Heat must be kept from passing between a space rover's end deck and its electronics, and this layer lies on the deck's inner face to do so. It fills a ring's opening of 50 mm radius, less four lugs 9 mm wide that reach in to 41 mm radius at 0°, 90°, 180° and 270°, and a round boss of 3.6 mm radius centred at 51.2 mm, 209.5°. Where the lugs and the boss meet the 50 mm circle, the ring's corners are rounded by 3 mm. All angles count anticlockwise, as seen from outside the deck. Parts on the deck need to stay open outward: sockets 10 mm wide from radius 41.5 mm at 45°, and 8 mm wide from 41.5 mm at 315°; diodes 7 mm wide from 44.5 mm at 155°; antenna parts from 41.5 mm in a strip 23 mm wide at 14°, beside the lug at 0°. Cables pass 0.6 mm below the deck. It works in vacuum from -50 to 80 °C; four a year.

In vacuum heat crosses mainly by radiation, so a light stack of metallised PET film does the job. It is 0.5 mm thick, which leaves 0.1 mm to the cables, and it is attached flat to the deck.

A laser cuts the outline without a die, which suits four pieces a year. The edge follows the ring's opening with 0.3 mm of play all round, so the film can be laid in without buckling against the lugs or the boss.

Four windows run out to the rim, so the blanket goes on after the deck's parts are soldered. They are 12 mm wide at 45°, 10 mm at 315°, 8 mm at 155° and 24 mm at 14°, and each starts 0.5 mm inside its parts. Their inner corners are rounded by 1 mm, because film tears from a sharp notch.

CAD program (build123d, mm):

```python
"""End blanket. Its top face, at z = FILM_T, lies on the deck's inner face; the cables pass under z = 0."""

import math
from build123d import *

KEY_R = 51.2
KEY_AZ = 209.5
KEY_HOLE = 4.2
RING_IN = 50
LUG_R = 4.5
INSIDE_R = 3
KEY_WALL = 1.5
POST_R = 45.5
FILM_T = 0.5
BLANKET_PLAY = 0.3
DECK_SOCKETS, DECK_MOUTH = {"core": (8, 45), "band": (6, 315)}, 41.5  # name: ways, azimuth; their mouths face the axis, their solder pads end 1 short of the end ring
DECK_PARTS_R = 46.5
DIODE_AZ = 155
MATCH_AZ, MATCH_W = 14, 24  # the room of coax socket, balun and match


def polar(r, az):
    return r * math.cos(math.radians(az)), r * math.sin(math.radians(az))


def corners_on(sketch, radius):
    """The vertices that lie on a circle about the origin, without the circle's own seam."""
    return [v for v in sketch.vertices() if abs(math.hypot(v.X, v.Y) - radius) < 1e-3 and abs(v.Y) > 1e-3]


KEY_AT = polar(KEY_R, KEY_AZ)


def end_ring_opening():
    with BuildSketch() as opening:
        Circle(RING_IN)
        with PolarLocations(POST_R + 5, 4):
            SlotCenterToCenter(10, 2 * LUG_R, mode=Mode.SUBTRACT)
        with Locations(KEY_AT):
            Circle(KEY_HOLE / 2 + KEY_WALL, mode=Mode.SUBTRACT)
        fillet(corners_on(opening, RING_IN), INSIDE_R)
    return opening.sketch


BLANKET_WINDOWS = [*[(az, DECK_MOUTH, ways + 4) for ways, az in DECK_SOCKETS.values()], (DIODE_AZ, DECK_PARTS_R - 2, 8), (MATCH_AZ, DECK_MOUTH, MATCH_W)]  # azimuth, from radius, width


def end_blanket_outline():
    """It fills the end ring, but for the deck's sockets, diodes and antenna match."""
    with BuildSketch() as outline:
        add(end_ring_opening())
        offset(amount=-BLANKET_PLAY)
        for az, r, width in BLANKET_WINDOWS:
            with PolarLocations(r - 0.5 + 5, 1, az):
                RectangleRounded(10, width, 1, mode=Mode.SUBTRACT)
    return outline.sketch


with BuildPart() as blanket:
    extrude(end_blanket_outline(), FILM_T)

result = blanket.part
```
